- Carries the two ball bearings of a short gear shaft inside a robot's wrist, so that shaft, bearings and gear can be built on the bench and inserted as one.
- Distances run along the shaft from the crossing point of the mitre gears.
- Bearings: 8 x 16 x 5, one starting at 22, the other at 34.5. Their inner rings are about 10.5 across.
- The wrist has a 23 mm bore up to 38, where it opens to 36 mm. A reducer's spigot closes the wider bore, and its end face stands at 40.
- The mitre gear, 21.4 across, sits below 20.
- Up to 5,000 rpm; gear forces of around 100 N.
- Greased and enclosed.
- 300 a year.

The two bearings must line up within a piece that slides into a 23 mm bore. A turned sleeve of C45 does this, with a wall of about 3.5 mm around each bearing.

It runs from 22 to 39.97. Each end has a 15.99 mm seat that grips the bearing's outer ring. Between the seats the bore narrows to 14 mm; that leaves a 1 mm shoulder against each outer ring and stays clear of the inner rings. The bearing centres are 12.5 mm apart, to steady the overhung gear.

The outside is 22.97 mm, a sliding fit in the wrist. At the reducer end is a 30 mm flange. It fills all but a few hundredths of the 2 mm space between the bore's step at 38 and the spigot at 40, so the reducer holds the cartridge in place without screws. A flange turned straight to 2 mm wouldn't do: with 0.1 mm of tolerance each on step, spigot and flange, it could hold the reducer 0.3 mm off its face or leave the cartridge as much play. So the flange is turned 2.3 mm thick. Before the bearings go in, it is faced and chamfered at the reducer end, to 0.02 to 0.05 mm less than the space measured in its wrist. The model shows it finished for a space of exactly 2 mm, 1.97 mm thick. The sleeve is turned from both ends and left uncoated.

The model, in FreeCAD:

```python
"""Gear cartridge."""

import FreeCAD as App
import Part
from FreeCAD import Vector

FIT = 0.03  # comes off a spigot
PRESS = 0.02  # on the seat of a bearing's tight ring; the cartridge's seats take half of it
LEAD_IN = 0.5
J6_PILOT_H = 4
MITRE_BACK = 20
J6_SEAT = -44
GEAR_WAY = 23
CARTRIDGE_FROM, CARTRIDGE_END, CARTRIDGE_FLANGE = MITRE_BACK + 2, -J6_SEAT - J6_PILOT_H, (30, 2)  # carries the gear shaft; from the crossing point of the mitre gears
GEAR_BEARINGS = (CARTRIDGE_FROM, CARTRIDGE_END - 5.5)
J6_FLOOR = CARTRIDGE_FLANGE[1] - CARTRIDGE_END
CARTRIDGE_FACE = CARTRIDGE_END - 0.03  # the flange is turned 2.3 thick, then faced to 0.02 to 0.05 less than the space measured in its wrist


def turned(profile):
    """Revolves corners (radius, level) about the Z axis."""
    points = [Vector(r, 0, z) for r, z in profile]
    section = Part.Face(Part.makePolygon(points + points[:1]))
    return section.revolve(Vector(0, 0, 0), Vector(0, 0, 1), 360)


def steps(*lands, first=0, last=0):
    """Corners of a stepped profile from lands (d, from, to); first and last chamfer its ends, negative in a bore."""
    profile = [(d / 2, z) for d, *levels in lands for z in levels]
    (r0, z0), (r1, z1) = profile[0], profile[-1]
    start = [(r0 - first, z0), (r0, z0 + abs(first))] if first else profile[:1]
    end = [(r1, z1 - abs(last)), (r1 - last, z1)] if last else profile[-1:]
    return start + profile[1:-1] + end


def outer(*lands):
    return steps(*lands, first=LEAD_IN, last=LEAD_IN)


def inner(*lands):
    return steps(*lands, first=-LEAD_IN, last=-LEAD_IN)


# outside and inside, each from its low end up
outside = outer((GEAR_WAY - FIT, CARTRIDGE_FROM, -J6_FLOOR), (CARTRIDGE_FLANGE[0], -J6_FLOOR, CARTRIDGE_FACE))
inside = inner((16 - PRESS / 2, CARTRIDGE_FROM, GEAR_BEARINGS[0] + 5), (14, GEAR_BEARINGS[0] + 5, GEAR_BEARINGS[1]), (16 - PRESS / 2, GEAR_BEARINGS[1], CARTRIDGE_FACE))

cartridge = turned(outside + inside[::-1])

result = cartridge
Part.show(result)
```
